This cap closes the front of a linear stepper motor and carries it on the host's plate: measured back from the mounting face, the stator, 56.4 mm square with a notch at each corner for a bolt, begins at 10.5 mm with a 35.2 mm bore, and a 32 x 9 mm bearing begins at 3 mm, clamped by a ring with a male M33 x 0.75 thread that shifts 0.6 mm either way. The host gives a 38.1 mm pilot bore, 1.5 mm deep or more, and four M5 socket screws on a 47.14 mm square with their heads on the motor's side, while four M3 screws on a 52 x 32 mm rectangle, with heads 4.6 mm across and 2.2 mm high, pull the motor together from the front and may not stand proud. Coil ends fill a ring from 19 to 26.3 mm radius, 5.5 mm high from the stator; the thrust is 1,100 N either way, the air is up to 40 °C, and 10,000 are needed a year.

The cap needs thick ears, a thin-walled coil room and an accurate centre. Die-cast A380 gives the first two in one shot, and turning gives the third.

The register, 35.17 mm across and 1.2 mm high, enters the stator's bore. It is turned with the 32.01 mm bearing pocket, so the two share an axis. The M33 thread runs from the pilot's face into an undercut 1.2 mm long, which leaves the ring its travel.

The ears are 4.6 mm thick. Rearward thrust puts 275 N on each bolt. With a 4.6 mm lever and only the 7.2 mm curved root carrying, the stress is about 50 MPa. The notch behind each ear has a 4.6 mm radius, so an 8.5 mm socket head seats flat.

The M3 heads sit in recesses 2.6 mm deep, open to the side because a 5 mm recess there already reaches past the cap's side. The coil room is an octagon with 2° draft over a 3 mm floor.

The model, in FreeCAD:

```python
"""Front cap."""

import math
import FreeCAD as App
import Part
from FreeCAD import Vector

FRAME = 56.4  # NEMA 23
FLAT = 38  # what the four bolt notches leave of each side
LOBE_R = 2.5
REAR_L = 12.5
STACK_L = 33
FRONT_L = 10.5
BODY_L = REAR_L + STACK_L + FRONT_L
MIDDLE = REAR_L + STACK_L / 2
CAP_PROUD = 0.2  # each cap stands so far beyond the stack at its parting line
TIE_X, TIE_Y = 52, 32  # rectangle of the tie screws
TIE_HOLE = 3.2
OUTER_DRAFT = 1
INNER_DRAFT = 2
ROOM = 26.7  # half the octagon round the coil ends
ROOM_R = 3
FLOOR_R = 1
BOSS_D = 36  # bearing boss, at its top
REGISTER_D = 35.17  # centres the cap in the stator's bore
REGISTER_H = 1.2
REGISTER_RELIEF = 0.3  # keeps the boss's shoulder off the stator's teeth
POCKET_D = 32.01  # H7, the bearing's outer ring is pushed into it
LEAD_IN = 0.3
EAR_T = 4.6
EAR_R = 3
EAR_NOTCH_R = 4.6  # round the bolt: the seat is flat under the head of an M5 socket screw, ISO 4762
EAR_ROOT_R = 0.3
BOLT_SQUARE = 47.14  # NEMA 23
BOLT_HOLE, BOLT_MOUTH = 5.2, 5.7
BOLT_SINK = 6
PILOT_D, PILOT_H = 38.1, 1.5  # NEMA 23 pilot
FRONT_FLOOR = 3
HEAD_ROOM_D, HEAD_ROOM_L = 5, 2.6  # open recess for a tie screw's head
RING_D = 33
RING_TRAVEL = 0.6  # either way; stack, caps, sleeve and bearings stray by 0.5 in all
UNDERCUT_D, UNDERCUT_L = 33.2, 1.2  # the cap's thread runs out in it
POLES = 8  # of the stator; the coil room has as many sides
HALF_PITCH = 180 / POLES
CORE_L = 12.5
MAGNET_T = 3
ROTOR_HALF = CORE_L + MAGNET_T / 2
BEARING_W = 9
CORE_CLEAR = 1  # between the front core and its bearing
FRONT_SHOULDER = ROTOR_HALF + CORE_CLEAR
RING_Y = MIDDLE + FRONT_SHOULDER + BEARING_W
POCKET_END = BODY_L - RING_Y + RING_TRAVEL  # from the mounting face


def tan(degrees):
    return math.tan(math.radians(degrees))


def rounded_polygon(corners, radii, z):
    """Closed wire at height z, each corner rounded by its own radius."""
    points = [Vector(x, y, z) for x, y in corners]
    arcs = []
    for i, (p, r) in enumerate(zip(points, radii)):
        u = (points[i - 1] - p).normalize()
        v = (points[(i + 1) % len(points)] - p).normalize()
        half = u.getAngle(v) / 2
        reach = r / math.tan(half)
        middle = p + (u + v).normalize() * (r / math.sin(half) - r)
        arcs.append((p + u * reach, middle, p + v * reach))
    edges = []
    for i, (start, middle, end) in enumerate(arcs):
        edges.append(Part.LineSegment(arcs[i - 1][2], start).toShape())
        edges.append(Part.Arc(start, middle, end).toShape())
    return Part.Wire(edges)


def notched_square(z):
    inset = z * tan(OUTER_DRAFT)
    s = FRAME / 2 + CAP_PROUD - inset
    f = FLAT / 2 - inset
    corners = [(s, -f), (s, f), (f, f), (f, s), (-f, s), (-f, f),
               (-s, f), (-s, -f), (-f, -f), (-f, -s), (f, -s), (f, -f)]
    return rounded_polygon(corners, [LOBE_R - inset, LOBE_R - inset, EAR_NOTCH_R + inset] * 4, z)


def flange_outline(z):
    inset = z * tan(OUTER_DRAFT)
    s = FRAME / 2 + CAP_PROUD - inset
    return rounded_polygon([(s, -s), (s, s), (-s, s), (-s, -s)], [EAR_R - inset] * 4, z)


def cap_body(outline):
    """The cap's outside: it has the full outline at the mounting face, and falls away from there by its draft."""
    return Part.makeLoft([outline(0), outline(FRONT_L)], True, True)


def octagon(half, radius, z):
    r = half / math.cos(math.radians(HALF_PITCH))
    angles = [math.radians(HALF_PITCH * (2 * i + 1)) for i in range(POLES)]
    return rounded_polygon([(r * math.cos(a), r * math.sin(a)) for a in angles], [radius] * POLES, z)


def coil_room(rim, floor):
    """The cored ring between a cap's wall and its bearing boss."""
    inset = (rim - floor) * tan(INNER_DRAFT)
    room = Part.makeLoft([octagon(ROOM - inset, ROOM_R - inset, floor), octagon(ROOM, ROOM_R, rim)], True, True)
    room = room.cut(Part.makeCone(BOSS_D / 2 + inset, BOSS_D / 2, rim - floor, Vector(0, 0, floor)))
    return room.makeFillet(FLOOR_R, [e for e in room.Edges if abs(e.CenterOfMass.z - floor) < 1e-4])


def turned(points):
    """Solid of revolution about Z from (radius, height) points."""
    section = [Vector(r, 0, z) for r, z in points]
    face = Part.Face(Part.makePolygon(section + section[:1]))
    return face.revolve(Vector(0, 0, 0), Vector(0, 0, 1), 360)


def register_cuts(rim, steps):
    """What the lathe takes from a cap's boss: round the register, and the pocket with its steps (radius, height) down to its far end."""
    top, register, pocket = rim + REGISTER_H, REGISTER_D / 2, POCKET_D / 2
    outside = [(register, rim - REGISTER_RELIEF), (BOSS_D / 2 + 1, rim - REGISTER_RELIEF), (BOSS_D / 2 + 1, top), (register - LEAD_IN, top), (register, top - LEAD_IN)]
    inside = [(0, top), (pocket + LEAD_IN, top), (pocket, top - LEAD_IN), *steps, (0, steps[-1][1])]
    return turned(outside), turned(inside)


def front_shell():
    """The front cap as cast, without pilot, bearing pocket and holes: mounting face on z = 0."""
    slab = Part.makeBox(2 * FRAME, 2 * FRAME, EAR_T, Vector(-FRAME, -FRAME, 0))
    shell = cap_body(notched_square).fuse(slab).removeSplitter()
    root = [e for e in shell.Edges if abs(e.CenterOfMass.z - EAR_T) < 1e-4 and e.Length < FRAME]
    shell = shell.makeFillet(EAR_ROOT_R, root)
    shell = shell.common(cap_body(flange_outline)).removeSplitter()
    return shell.cut(coil_room(FRONT_L, FRONT_FLOOR))


FRONT_STEPS = [(POCKET_D / 2, POCKET_END), (UNDERCUT_D / 2, POCKET_END), (UNDERCUT_D / 2, POCKET_END - UNDERCUT_L),
               (RING_D / 2, POCKET_END - UNDERCUT_L), (RING_D / 2, LEAD_IN - PILOT_H), (RING_D / 2 + LEAD_IN, -PILOT_H)]


def bolt_hole():
    """Straight through an ear, with both mouths broken."""
    hole, sink, mouth = BOLT_HOLE / 2, BOLT_SINK / 2, BOLT_MOUTH / 2
    return turned([(0, 0), (sink, 0), (hole, sink - hole), (hole, EAR_T + hole - mouth), (mouth, EAR_T), (0, EAR_T)])


def head_room():
    """Slot along X, centred on the origin."""
    h, r = HEAD_ROOM_D / 2, HEAD_ROOM_D / 2
    a, b, c, d = Vector(-h, -r, 0), Vector(h, -r, 0), Vector(h, r, 0), Vector(-h, r, 0)
    outline = Part.Wire([
        Part.LineSegment(a, b).toShape(),
        Part.Arc(b, Vector(h + r, 0, 0), c).toShape(),
        Part.LineSegment(c, d).toShape(),
        Part.Arc(d, Vector(-h - r, 0, 0), a).toShape(),
    ])
    return Part.Face(outline).extrude(Vector(0, 0, HEAD_ROOM_L))


def at_corners(shape, width, depth):
    """Four copies, on the corners of a rectangle about the origin."""
    return [shape.translated(Vector(x * width / 2, y * depth / 2, 0)) for x in (-1, 1) for y in (-1, 1)]


pilot = Part.makeCylinder(PILOT_D / 2, PILOT_H, Vector(0, 0, -PILOT_H))
pilot = pilot.makeChamfer(LEAD_IN, [e for e in pilot.Edges if abs(e.CenterOfMass.z + PILOT_H) < 1e-4])

cap = front_shell()
cap = cap.fuse(Part.makeCylinder(BOSS_D / 2, REGISTER_H, Vector(0, 0, FRONT_L))).removeSplitter()
cap = cap.fuse(pilot).removeSplitter()
for turning in register_cuts(FRONT_L, FRONT_STEPS):
    cap = cap.cut(turning)
for hole in at_corners(bolt_hole(), BOLT_SQUARE, BOLT_SQUARE):
    cap = cap.cut(hole)
for hole in at_corners(Part.makeCylinder(TIE_HOLE / 2, FRONT_L), TIE_X, TIE_Y):
    cap = cap.cut(hole)
for slot in at_corners(head_room(), TIE_X + HEAD_ROOM_D, TIE_Y):
    cap = cap.cut(slot)

result = cap.removeSplitter()
Part.show(result)
```
